Inside a blind motor's steel tube, of 23.4 mm bore, a casing split lengthwise holds circuit board, battery and motor together, so that they slide in as one. Design one half; each motor takes two, 80,000 a year.

Positions run from the end of the head's neck, which the casing must not touch when it is 40 K warmer:

- Board: 10 to 124 mm, 19.6 mm wide, 1.2 mm thick, on the axis; 2 mm holes at 24, 66 and 100 mm, 7.4 mm either side of the axis.
- Battery: 153.4 to 355.4 mm, 18.9 mm in diameter, three cells of 65 mm after a 7 mm end board. A foam pad at each end is squeezed to 2.2 mm.
- Motor's cap: 20 mm in diameter, with a groove 17.6 mm in diameter from 365.9 to 368.7 mm and a shoulder at 373.4 mm. The casing is held here. A key 9.2 mm wide fills the groove on the side opposite the leads.
- Six leads, up to 1 mm thick, pass the battery side by side.

The material near the battery must be flame retardant.

One shape serves as both halves: five pegs along one edge enter five holes along the other when a second piece is turned over. That needs one mould, and flame-retardant ABS fills its long thin shell.

The shell is 23 mm across with a 1.4 mm wall, and slides in the tube. Three pegs pass through the board's holes, so closing the halves clamps the board between their bosses. Bulkheads stand 2.2 mm from the battery's ends and squeeze the pads. A rib at the middle of each cell cradles the battery. A 2.6 mm lip closes in the cap's groove and fixes the casing lengthwise.

It is held only there, so it grows toward the head. ABS grows about 78 millionths per kelvin more than steel: 371 mm × 40 K gives 1.2 mm. I make it 371.4 mm long, which leaves 1.8 mm.

A channel 9.4 mm wide is cut to 10.6 mm radius for the leads. It leaves 1.15 mm over the battery and 0.9 mm of wall. It runs on through the lip, so that in the other half it takes the cap's key, with 0.1 mm of play on each side.

The part in CadQuery (millimetres):

```python
"""Carrier half. Two of them close round main board, battery and the motor's cap, and make one rigid train of them; the pegs of each go into the other.
z = 0 is its end toward the head, 1.8 mm past the end of the head's neck. Positions named X count from the head's outer face, 42 mm before the neck's end."""

from math import radians, tan
import cadquery as cq

DRAFT = 0.6
TUBE_END = 539
FOOT_H = 2.5
HEAD_X = FOOT_H
NECK_END = 39.5
BASE_LEN = 14
SLEEVE_LEN = 49.5
SLEEVE_X = TUBE_END - BASE_LEN - SLEEVE_LEN
MOTOR_LEN = 50
BELL_LEN = 5
ADAPTER_FLANGE_T = 2.3
MOTOR_X = SLEEVE_X - ADAPTER_FLANGE_T
DAMPER_LIP = 0.8
CAP_LEN, CAP_FLOOR, CAP_GROOVE_R, CAP_GROOVE_W, CAP_PILOT_LEN = 21, 1.5, 8.8, 2.8, 9
CAP_X = MOTOR_X - MOTOR_LEN + BELL_LEN - DAMPER_LIP - CAP_LEN
CELL_LEN = 65
CELLS = 3
PACK_D = 18.9
PROTECTION_LEN = 7
PACK_LEN = PROTECTION_LEN + CELLS * CELL_LEN
PACK_X = CAP_X - 9 - PACK_LEN
FOAM_FITTED = 2.2
CARRIER_GAP = 1.8  # to the head's neck: the carrier is held at the motor, and grows in the steel tube when warm
CARRIER_X, CARRIER_R, CARRIER_BORE_R = HEAD_X + NECK_END + CARRIER_GAP, 11.5, 10.1
CARRIER_LEN, BULKHEAD_T, LEADWAY_W, LEADWAY_R = CAP_X + CAP_PILOT_LEN - 0.2 - CARRIER_X, 1.4, 9.4, 10.6
BULKHEAD_XS = (PACK_X - FOAM_FITTED - BULKHEAD_T, PACK_X + PACK_LEN + FOAM_FITTED)
PEG_D, PEG_Y, PEG_XS, BAY_PEG_XS = 1.8, 7.4, (66, 108, 142), (BULKHEAD_XS[0] - 1.6, BULKHEAD_XS[1] + BULKHEAD_T + 1.6)
MAIN_T = 1.2


def lean(height):
    """How far a drafted wall leans in over that height."""
    return height * tan(radians(DRAFT))


def ring(*points):
    """A half section in x and z, turned about the carrier's axis."""
    return cq.Workplane("XZ").polyline(points).close().revolve(360, (0, 0, 0), (0, 1, 0))


def carrier_rib(x, r, length):
    """A rib round the carrier's bore, down to that radius."""
    z, root = x - CARRIER_X, CARRIER_BORE_R + 0.1
    return ring((root, z - 0.04), (r, z), (r, z + length), (root, z + length + 0.04))


half = ring((CARRIER_BORE_R, 0), (CARRIER_R - 0.5, 0), (CARRIER_R, 1.5), (CARRIER_R, CARRIER_LEN), (CARRIER_BORE_R, CARRIER_LEN))

# Cradles for the cells, the lip for the cap's groove, a bulkhead at each end of the pack, and the pegs' bosses
for k in range(CELLS):
    half = half.union(carrier_rib(PACK_X + PROTECTION_LEN + (k + 0.5) * CELL_LEN, PACK_D / 2 + 0.1, 1.2))
half = half.union(carrier_rib(CAP_X + CAP_FLOOR + 0.1, CAP_GROOVE_R + 0.1, CAP_GROOVE_W - 0.2))

board_face = cq.Workplane("ZX", origin=(0, MAIN_T / 2, 0))
peg_zs = [x - CARRIER_X for x in PEG_XS + BAY_PEG_XS]
bosses = (
    board_face.pushPoints([(z, side * (PEG_Y + 2)) for z in peg_zs for side in (1, -1)])
    .slot2D(7.8, 3.8, 90)
    .extrude(CARRIER_R, taper=-DRAFT)
)
bulkheads = (
    board_face.pushPoints([(x + BULKHEAD_T / 2 - CARRIER_X, 0) for x in BULKHEAD_XS])
    .rect(BULKHEAD_T, 2 * CARRIER_R)
    .extrude(CARRIER_R, taper=-DRAFT)
)
inserts = bosses.union(bulkheads).intersect(cq.Workplane("XY").circle(CARRIER_BORE_R + 0.7).extrude(CARRIER_LEN))
half = half.union(inserts)

envelope = (
    cq.Workplane("ZX")
    .center(CARRIER_LEN / 2, 0)
    .rect(CARRIER_LEN, 3 * CARRIER_R)
    .extrude(CARRIER_R + 1, taper=DRAFT)
)
half = half.intersect(envelope)

# The motor's leads run under the pack in this channel
leadway_start = cq.Workplane("XY", origin=(0, 0, BULKHEAD_XS[0] - 10 - CARRIER_X))
foot = LEADWAY_W / 2 + lean(LEADWAY_R)
leadway = (
    leadway_start.polyline([(-foot, 0), (foot, 0), (LEADWAY_W / 2, LEADWAY_R), (-LEADWAY_W / 2, LEADWAY_R)])
    .close()
    .extrude(CARRIER_LEN)
    .intersect(leadway_start.circle(LEADWAY_R - 0.01).extrude(CARRIER_LEN))
)
half = half.cut(leadway)

for z in peg_zs:
    peg = (
        board_face.moveTo(z, PEG_Y)
        .circle((PEG_D + 0.04) / 2)
        .extrude(-MAIN_T - 2.6)
        .faces("<Y")
        .edges()
        .chamfer(0.3)
    )
    socket = board_face.moveTo(z, -PEG_Y).circle(PEG_D / 2).extrude(3)
    half = half.union(peg).cut(socket)

result = half
```
